Lower body of a pneumatic gripper: it guides two jaws and closes the cylinder's foot. Sizes in mm; x runs along the jaws from the centre, z up from the finger faces.
- Jaws: 12 wide; three 15° ribs a side at z 7.5, 10.7 and 13.9, tips 0.8 thick, 17.5 across; top z 15.8; reach x ±37.5; 1,100 N down each.
- Wedge: 28.5×9.5, top z 18; 8 mm stem on the axis.
- Spring: 22 across, foot at z 20.
- Piston stops at z 33.9.
- Cylinder block: 52×36, seated at z 39; tongue 32.6 wide, to z 34.1; M3 screws (±10.6, ±15); 3 mm air sleeves (−13.5, −11), (13.5, 11).
- Cover: M2.5 screws (±6.5, ±10.3).
- M4 mounting screws (±21, ±13.5). Also across the body at x ±21, z 21.5: M4 from the front or M5 into the back, with 8 mm centring sleeves at the back.
- Switches: M8 at x ±29; 4 mm at x ±2.5, front.
- M5 air ports, 6.5 bar.
- 3,000 a year.

The long toothed channel decides the process. I mill the block from 7075-T6 bar, broach the grooves right through, and hard anodise them as a sliding face. Each flank is cut with 0.025 mm of play and each side with 0.03 mm, of which the hard coat leaves 0.012 and 0.017 mm; rib tips run free by 0.15 mm. The body is 76 mm long, so it covers the jaws at full travel.

The grooves end 0.95 mm from the counterbores of the mounting screws.

The spring's well surrounds a 14 mm boss. A 10 mm bush and a stem seal sit inside it, so they add no height, and the boss's top is the piston's stop.

The deck lies 0.2 mm below the tongue. The block therefore seats on its ends at z 39, and they set the squeeze on a gasket in a groove 1.2 mm deep. Only 0.6 mm of wall separates that groove from the front switch slots. I accept this to keep the body 36 mm wide.

The model, in build123d:

```python
"""Housing."""

from math import radians, tan
from build123d import *

BODY_L = 76
BODY_W = 36
CYLINDER_L = 52
FOOT_Z, SHOULDER_Z, DECK_Z, JOINT_Z = 1, 24, 33.9, 39
BEVEL, CORNER_ANGLE = 3, 25
CORNER_L = BEVEL / tan(radians(CORNER_ANGLE))
TONGUE_W, SEAM = 32.6, 0.2
SADDLE_W = TONGUE_W + 2 * SEAM
EDGE, LEAD = 0.2, 0.3
SHOULDER_EDGE_X = 28  # the chamfer round each shoulder runs out here
DRILL_ANGLE = 140
PITCH = {2: 0.4, 2.5: 0.45, 3: 0.5, 4: 0.7, 5: 0.8}
REAM_STOCK, REAM_RUNOUT = 0.2, 0.5
CORE_W, RIBS_W = 12, 17.5
RIB_MID_Z, RIB_PITCH, RIB_TIP, RIB_ANGLE = 10.7, 3.2, 0.8, 15
RIB_ZS = [RIB_MID_Z + k * RIB_PITCH for k in (-1, 0, 1)]
SIDE_PLAY, FLANK_PLAY = 0.03, 0.025  # at each ground face; the housing's hard coat leaves 0.017 and 0.012
TIP_PLAY = 0.15  # tips and roots of the ribs run free
CHANNEL_Z = 16
RELIEF_W, RELIEF_Z = 7, 17.3
STEM_D = 8
WEDGE_ROOM, WEDGE_ROOM_Z = (33, 11, 3.2), 18.4  # length, width, corner
SEAL_DEPTH = 1.5
SEAL_W = 2.3
STEM_SEAL_Z = 31
GROOVE, GROOVE_W, GROOVE_H, EYE_SEAT_D = (TONGUE_W, 26.8, 12.3), 1.5, 1.2, 5.8  # outer wall: length, width, corner
GASKET_Z = DECK_Z - GROOVE_H
BOSS_D, STEM_HOLE_D = 14, 8.2
BUSH_D = 10
BUSH_SEAT_H = 10.2
WELL_D, SPRING_SEAT_Z = 22.8, 20
MOUNT_X, MOUNT_Y = 21, 13.5
SLEEVE_SPOTS = [(-MOUNT_X, -MOUNT_Y), (MOUNT_X, MOUNT_Y)]
PLAIN_SPOTS = [(MOUNT_X, -MOUNT_Y), (-MOUNT_X, MOUNT_Y)]
MOUNT_SPOTS = SLEEVE_SPOTS + PLAIN_SPOTS
MOUNT_THREAD_D, MOUNT_HOLE_D, MOUNT_SEAT_D, MOUNT_SEAT_H, COUNTERBORE_D = 5, 4.2, 8, 3, 7.3
COUNTERBORE_H = 10
CROSS_Z = 21.5
CROSS_SPOTS = [(-MOUNT_X, CROSS_Z), (MOUNT_X, CROSS_Z)]
SCREW_X = 10.6
SCREW_Y = 15
SCREW_SPOTS = [(i * SCREW_X, j * SCREW_Y) for i, j in ((-1, -1), (1, -1), (1, 1), (-1, 1))]
SCREW_THREAD = (3, 7, 8.5)
PORT_X, PORT_Z, PURGE_Z = 15.5, 29, 7.6
PORT_SPOTS = [(-PORT_X, PORT_Z), (PORT_X, PORT_Z)]
PORT_THREAD, PURGE_THREAD, PURGE_D = (5, 5.6, 9.5), (5, 5.6, 7), 2  # depths
RISER_X = 13.5
GALLERY_Z = 21
GUIDE_Y, RISER_D = 11, 2
RISER_A, RISER_B = (-RISER_X, -GUIDE_Y), (RISER_X, GUIDE_Y)
GALLERY_THREAD = (3, 4.2, BODY_W / 2 + GUIDE_Y + 0.5)
NOTCH_X, NOTCH_W = 12, 4.4  # a notch in the spring's well opens port B and the gallery to the cylinder
PORT_B_DEPTH = (BODY_W + NOTCH_W) / 2
GUIDE_SPOTS = [RISER_A, RISER_B]
GUIDE_D = 3
GUIDE_FOOT_H = 2.3
SLOT_XS, SLOT_Y, SLOT_D, SLOT_MOUTH, SLOT_END_Z = (-2.5, 2.5), -16.1, 4.2, 3.4, 11.8
SLOT_SPOTS = [(x, SLOT_Y) for x in SLOT_XS]
SLOT_DEPTH = BODY_W / 2 + SLOT_Y
SENSOR_X, SENSOR_D, FLUTE_D = 29, 8.5, 11
SENSOR_SPOTS = [(-SENSOR_X, 0), (SENSOR_X, 0)]
BRACKET_SEAT, BRACKET_DEPTH = (26, 12, 3.5), 1.5
BRACKET_Z = SHOULDER_Z + BRACKET_SEAT[1] / 2
BRACKET_SPOTS = [(-6.5, BRACKET_Z), (6.5, BRACKET_Z)]
END_SPOTS = [(-10.5, CHANNEL_Z), (10.5, CHANNEL_Z)]
BRACKET_THREAD, END_THREAD = (3, 4.7, 5.5), (3, 6, 7.5)  # depths
COVER_X, COVER_Y = 6.5, 10.3
COVER_SPOTS = [(i * COVER_X, j * COVER_Y) for i, j in ((-1, -1), (1, -1), (1, 1), (-1, 1))]
COVER_THREAD = (2.5, 6.1, 7)
COVER_SINK_D = 6.2
LABEL_AT = (-18.8, 9.9)
LABEL_L = 24.4
LABEL_W = 9.2
LABEL_GAP, LABEL_DEPTH = 0.2, 0.4
FRONT = Plane.XZ.offset(BODY_W / 2)
BACK = Plane((0, BODY_W / 2, 0), x_dir=(-1, 0, 0), z_dir=(0, 1, 0))
STANDING = (Align.CENTER, Align.CENTER, Align.MIN)
HANGING = (Align.CENTER, Align.CENTER, Align.MAX)


def above(z):
    return Plane.XY.offset(z)


def below(z):
    return Plane((0, 0, z), x_dir=(1, 0, 0), z_dir=(0, 0, -1))


def end_face(side, x):
    return Plane((side * x, 0, 0), x_dir=(0, side, 0), z_dir=(side, 0, 0))


def point_length(d):
    return d / 2 / tan(radians(DRILL_ANGLE / 2))


def holes(face, spots, *steps, lead=0.0, flat=False):
    """Stepped holes into a face. Each step is (diameter, depth); the last ends in a drill's point unless flat."""
    mouth = steps[0][0] / 2
    outline, top = [(0, 0)] + ([(mouth + lead, 0)] if lead else []), lead
    for d, depth in steps:
        outline += [(d / 2, -top), (d / 2, -depth)]
        top = depth
    outline.append((0, -top - (0 if flat else point_length(steps[-1][0]))))
    with BuildPart(mode=Mode.PRIVATE) as cutter:
        with BuildSketch(Plane.XZ):
            Polygon(*outline, align=None)
        revolve(axis=Axis.Z)
    with Locations(*[face.location * Pos(*spot) for spot in spots]):
        add(cutter.part, mode=Mode.SUBTRACT)


def tapped(face, spots, thread, lead=EDGE):
    size, tapped_depth, drilled_depth = thread
    holes(face, spots, (size, tapped_depth), (size - PITCH[size], drilled_depth), lead=lead)


def reamed(face, spots, d, depth, lead=LEAD):
    holes(face, spots, (d, depth), (d - REAM_STOCK, depth + REAM_RUNOUT), lead=lead)


def rib_half(y):
    """Half the thickness of a jaw rib at y from the middle."""
    return RIB_TIP / 2 + (RIBS_W / 2 - y) * tan(radians(RIB_ANGLE))


def guide_outline(z0, z1, side_play=0.0, flank_play=0.0, tip_play=0.0):
    """The toothed section of a jaw as (y, z); with play, that of its channel."""
    wall, root, tip = CORE_W / 2 + side_play, CORE_W / 2 + tip_play, RIBS_W / 2 + tip_play
    half = [(wall, z0)]
    for z, start in zip(RIB_ZS, (wall, root, root)):
        half += [(y, z + way * (rib_half(y) + flank_play)) for y, way in ((start, -1), (tip, -1), (tip, 1), (root, 1))]
    half.append((root, z1))
    return half + [(-y, z) for y, z in reversed(half)]


def channel_section():
    with BuildSketch(mode=Mode.PRIVATE) as section:
        Polygon(*guide_outline(0, CHANNEL_Z, SIDE_PLAY, FLANK_PLAY, TIP_PLAY), align=None)
        Rectangle(RELIEF_W, RELIEF_Z, align=(Align.CENTER, Align.MIN))
    return section.sketch


def grown(oval, by):
    """Length, width and corner of a rounded rectangle, so much larger all round."""
    length, width, corner = oval
    return length + 2 * by, width + 2 * by, corner + by


def body_outline():
    x, y = BODY_L / 2, BODY_W / 2
    half = [(x - CORNER_L, -y), (x, BEVEL - y), (x, y - BEVEL), (x - CORNER_L, y)]
    return half + [(-u, -v) for u, v in half]


with BuildPart() as housing:
    # T-shaped block with bevelled corners and the saddle for the tongue
    with BuildSketch(above(FOOT_Z)):
        Polygon(*body_outline(), align=None)
    extrude(amount=SHOULDER_Z - FOOT_Z)
    chamfer(housing.edges().group_by(Axis.Z)[-1], LEAD)
    with Locations(above(SHOULDER_Z)):
        Box(2 * SHOULDER_EDGE_X, BODY_W, LEAD, align=HANGING)
    with BuildSketch(Plane.YZ):
        with Locations((-BODY_W / 2, FOOT_Z), (BODY_W / 2, FOOT_Z)):
            RegularPolygon(BEVEL, 4)
    extrude(amount=BODY_L / 2, both=True, mode=Mode.SUBTRACT)
    with Locations(above(SHOULDER_Z)):
        Box(CYLINDER_L, BODY_W, JOINT_Z - SHOULDER_Z, align=STANDING)
    with Locations(above(DECK_Z)):
        Box(SADDLE_W, BODY_W, JOINT_Z - DECK_Z, align=STANDING, mode=Mode.SUBTRACT)
    chamfer(housing.edges().group_by(Axis.Z)[-1], LEAD)

    # Gasket groove
    with BuildSketch(above(GASKET_Z)):
        RectangleRounded(*GROOVE)
        RectangleRounded(*grown(GROOVE, -GROOVE_W), mode=Mode.SUBTRACT)
        with Locations(*GUIDE_SPOTS):
            Circle(EYE_SEAT_D / 2)
    extrude(amount=GROOVE_H, mode=Mode.SUBTRACT)

    # Toothed channel with its relief and a lead-in at each mouth, and room for the wedge
    with BuildSketch(Plane.YZ):
        add(channel_section())
    extrude(amount=BODY_L / 2, both=True, mode=Mode.SUBTRACT)
    ends = housing.edges().group_by(Axis.X)
    mouths = (ends[0] + ends[-1]).filter_by_position(Axis.Y, -RIBS_W / 2 - EDGE, RIBS_W / 2 + EDGE)
    chamfer(mouths.filter_by_position(Axis.Z, FOOT_Z + EDGE, RELIEF_Z + EDGE), LEAD)
    with BuildSketch(above(CHANNEL_Z)):
        RectangleRounded(*WEDGE_ROOM)
    extrude(amount=WEDGE_ROOM_Z - CHANNEL_Z, mode=Mode.SUBTRACT)

    # Well for the spring; in its boss, the seat of the bush and the groove of the stem seal
    with BuildSketch(above(SPRING_SEAT_Z)):
        Circle(WELL_D / 2)
        SlotCenterPoint((NOTCH_X / 2, 0), (NOTCH_X, 0), NOTCH_W)
        Circle(BOSS_D / 2, mode=Mode.SUBTRACT)
    extrude(amount=DECK_Z - SPRING_SEAT_Z, mode=Mode.SUBTRACT)
    holes(above(DECK_Z), [(0, 0)], (STEM_HOLE_D, DECK_Z - WEDGE_ROOM_Z), lead=LEAD)
    holes(below(WEDGE_ROOM_Z), [(0, 0)], (BUSH_D, BUSH_SEAT_H), lead=LEAD, flat=True)
    with Locations(above(STEM_SEAL_Z)):
        Cylinder(STEM_D / 2 + SEAL_DEPTH, SEAL_W, mode=Mode.SUBTRACT)

    # Mounting holes, upright and across
    holes(below(FOOT_Z), MOUNT_SPOTS, (COUNTERBORE_D, COUNTERBORE_H), (MOUNT_HOLE_D, JOINT_Z))
    holes(FRONT, CROSS_SPOTS, (COUNTERBORE_D, COUNTERBORE_H), (MOUNT_HOLE_D, BODY_W), lead=LEAD)
    holes(BACK, CROSS_SPOTS, (MOUNT_SEAT_D, MOUNT_SEAT_H), (MOUNT_THREAD_D, BODY_W / 2), lead=EDGE, flat=True)
    tapped(above(DECK_Z), SCREW_SPOTS, SCREW_THREAD)
    tapped(below(FOOT_Z), COVER_SPOTS, COVER_THREAD, lead=(COVER_SINK_D - COVER_THREAD[0]) / 2)

    # Air ports and drillings
    tapped(FRONT, PORT_SPOTS[:1], PORT_THREAD)
    tapped(FRONT, PORT_SPOTS[1:], (*PORT_THREAD[:2], PORT_B_DEPTH))
    tapped(FRONT, [(RISER_X, GALLERY_Z)], GALLERY_THREAD)
    tapped(FRONT, [(0, PURGE_Z)], PURGE_THREAD)
    holes(FRONT, [(0, PURGE_Z)], (PURGE_D, (BODY_W - CORE_W) / 2))
    reamed(above(GASKET_Z), GUIDE_SPOTS, GUIDE_D, GUIDE_FOOT_H)
    holes(above(DECK_Z), [RISER_A], (RISER_D, DECK_Z - PORT_Z + RISER_D / 2))
    holes(above(DECK_Z), [RISER_B], (RISER_D, DECK_Z - GALLERY_Z))

    holes(above(DECK_Z), SLOT_SPOTS, (SLOT_D, DECK_Z - SLOT_END_Z))
    with BuildSketch(FRONT):
        with Locations(*[(x, (SLOT_END_Z + JOINT_Z) / 2) for x in SLOT_XS]):
            SlotCenterToCenter(JOINT_Z - SLOT_END_Z, SLOT_MOUTH, rotation=90)
    extrude(amount=-SLOT_DEPTH, mode=Mode.SUBTRACT)
    with Locations(*[(x, SLOT_Y, SLOT_END_Z) for x in SLOT_XS]):
        Sphere(SLOT_MOUTH / 2, rotation=(0, 90, 0), mode=Mode.SUBTRACT)
    with BuildSketch(FRONT):
        with Locations(*[(x, (SLOT_END_Z + JOINT_Z) / 2) for x in SLOT_XS]):
            SlotCenterToCenter(JOINT_Z - SLOT_END_Z, SLOT_MOUTH + 2 * EDGE, rotation=90)
    extrude(amount=-2 * EDGE, taper=45, mode=Mode.SUBTRACT)

    # Each end: switch bore, cable flute, bracket seat and dust cover threads
    holes(above(SHOULDER_Z), SENSOR_SPOTS, (SENSOR_D, SHOULDER_Z - CHANNEL_Z))
    holes(above(JOINT_Z), SENSOR_SPOTS, (FLUTE_D, JOINT_Z - DECK_Z), flat=True)
    for side in (-1, 1):
        with BuildSketch(end_face(side, CYLINDER_L / 2)):
            with Locations((0, BRACKET_Z)):
                RectangleRounded(*BRACKET_SEAT)
        extrude(amount=-BRACKET_DEPTH, mode=Mode.SUBTRACT)
        tapped(end_face(side, CYLINDER_L / 2 - BRACKET_DEPTH), BRACKET_SPOTS, BRACKET_THREAD)
        tapped(end_face(side, BODY_L / 2), END_SPOTS, END_THREAD)

    # Label pocket
    with BuildSketch(FRONT):
        with Locations(LABEL_AT):
            SlotOverall(LABEL_L + 2 * LABEL_GAP, LABEL_W + 2 * LABEL_GAP)
    extrude(amount=-LABEL_DEPTH, mode=Mode.SUBTRACT)

result = housing.part
```
